A cam roller 31.75 mm across and 20.6 mm wide has to be held beside a 12.7 mm aluminium plate, so that a carriage can roll on its rail; there are four such places on each carriage, 240 a year. The plate has two countersunk holes for 3/8-16 screws, 37 mm apart, which reach 12.7 mm past it. Measured from the plate's face and the line of those holes, the roller's axis is 19.05 mm out, midway between the screws and parallel to the plate, and its near face is 9.5 mm to one side. The axle is a 3/8 inch shoulder screw with a shoulder of 25.4 mm and 12.7 mm of 5/16-18 thread. The rail runs 34.9 mm from the plate and pushes the roller toward it with 660 N, in a dusty welding shop.

The roller overhangs the block, so the rail's push tries to rock the block on the plate. Tipping over its edge, 660 N x 10.3 mm / 9.5 mm pulls the two screws with 0.7 kN together, which 3/8 inch threads in aluminium carry easily.

The block is sawn from 6061 bar, 57.15 x 31.75 x 19.05 mm, then milled, drilled and anodised. At 31.75 mm high it stays 3.2 mm short of the rail, and only the roller touches.

The axle's hole has a 9.525 mm counterbore, 5.2 mm deep, which supports the shoulder against bending. The shoulder goes in only 4.8 mm, so the screw's head clamps the roller's inner ring against the block. The 5/16 thread runs right through. The plate screws get 15.5 mm of blind thread with drilled room below.

The part in CadQuery (millimetres):

```python
"""Roller block."""

import cadquery as cq

IN = 25.4
UNC_5_16_D = 5 / 16 * IN
UNC_3_8_D, UNC_3_8_PITCH, UNC_3_8_CORE = 3 / 8 * IN, IN / 16, 8
BLOCK_L, BLOCK_H, BLOCK_T, BLOCK_PITCH, AXLE_H = 2.25 * IN, 1.25 * IN, 0.75 * IN, 37, 0.75 * IN
ROLLER_BORE = 3 / 8 * IN
AXLE_SEAT = 5.2
SCREW_DEPTH = 15.5


def pair(x, y):
    return [(-x, y), (x, y)]


block = cq.Workplane("XY").box(BLOCK_L, BLOCK_H, BLOCK_T, centered=(True, False, True))

block = (
    block.copyWorkplane(cq.Workplane("XZ"))
    .pushPoints(pair(BLOCK_PITCH / 2, 0))
    .hole(UNC_3_8_D, SCREW_DEPTH)
    .pushPoints(pair(BLOCK_PITCH / 2, 0))
    .hole(UNC_3_8_CORE, SCREW_DEPTH + 2 * UNC_3_8_PITCH)  # room under the tap
)

block = (
    block.copyWorkplane(cq.Workplane("YX", origin=(0, AXLE_H, -BLOCK_T / 2)))
    .pushPoints([(0, 0)])
    .cboreHole(UNC_5_16_D, ROLLER_BORE, AXLE_SEAT)
)

result = block
```
